The 75 MHz receiver of a small combat robot needs an aerial that survives being struck and run under. It is fixed by a 2.2 mm tapping screw, with a solder tag, on top of a plastic post inside the robot, and leaves through a grommet of 1 mm bore whose centre is 4.5 mm behind the screw and 1.6 mm to its left; cover and grommet end 9.5 mm above the post. A 2.2 µH coil at its foot tunes it, which calls for about 2 pF of aerial, and it may reach no more than 50 mm sideways from the grommet. A rubber cap, 2.4 mm across with a bore 0.7 mm wide and 5 mm deep, guards people from the wire's upper end. The cap is pulled off, and the cover is lifted off over the aerial for service. Five are needed a year.

It has to bend when hit and come back straight, so I form it from 0.8 mm stainless spring wire in one piece. With the rubber cap pulled off its end, the wire slides through the 1 mm grommet, which lets the cover come off over it. The cap goes back on before the robot is handled or run.

The foot is an open eye with 2.4 mm inside, which goes round the 2.2 mm screw under the tag. From there the wire runs back and turns up under the grommet. It stays upright to 10 mm above the post, so the next bend lies clear of the cover.

That bend has a radius of 30 mm and leans the whip by 15 degrees to one side. With 110 mm of straight wire beyond it, the tip lies about 30 mm out, inside the limit. I estimate the whip at 2 pF, which tunes with the coil to 76 MHz. The range still has to be tested.

CAD program (CadQuery, mm):

```python
"""Antenna. The origin is where the middle lines of the foot's straight run and the upright would cross, straight below the grommet and 0.4 mm above the post.
x points to the robot's rear, y to its right and z up; the screw is at x = -4.5, y = 1.6."""

from math import cos, radians, sin
import cadquery as cq

EYE_R = 1.6
EYE_X = 4.5
EYE_TAIL = 2.5
ANTENNA_D = 0.8
ANTENNA_RISE = 8
ANTENNA_R = 30
ANTENNA_LEAN = 15
ANTENNA_L = 110

lean = radians(ANTENNA_LEAN)
top = EYE_R + ANTENNA_RISE
knee = cq.Vector(0, ANTENNA_R * (1 - cos(lean)), top + ANTENNA_R * sin(lean))
tip = knee + cq.Vector(0, sin(lean), cos(lean)) * ANTENNA_L
tail = cq.Vector(EYE_TAIL - EYE_X, 2 * EYE_R, 0)

path = cq.Wire.assembleEdges(
    [
        cq.Edge.makeLine(tail, cq.Vector(-EYE_X, 2 * EYE_R, 0)),
        cq.Edge.makeThreePointArc(
            cq.Vector(-EYE_X, 2 * EYE_R, 0),
            cq.Vector(-EYE_X - EYE_R, EYE_R, 0),
            cq.Vector(-EYE_X, 0, 0),
        ),
        cq.Edge.makeLine(cq.Vector(-EYE_X, 0, 0), cq.Vector(-EYE_R, 0, 0)),
        cq.Edge.makeTangentArc(
            cq.Vector(-EYE_R, 0, 0), cq.Vector(1, 0, 0), cq.Vector(0, 0, EYE_R)
        ),
        cq.Edge.makeLine(cq.Vector(0, 0, EYE_R), cq.Vector(0, 0, top)),
        cq.Edge.makeTangentArc(cq.Vector(0, 0, top), cq.Vector(0, 0, 1), knee),
        cq.Edge.makeLine(knee, tip),
    ]
)

antenna = (
    cq.Workplane(cq.Plane(origin=tail, xDir=(0, 1, 0), normal=(-1, 0, 0)))
    .circle(ANTENNA_D / 2)
    .sweep(path)
)

result = antenna
```
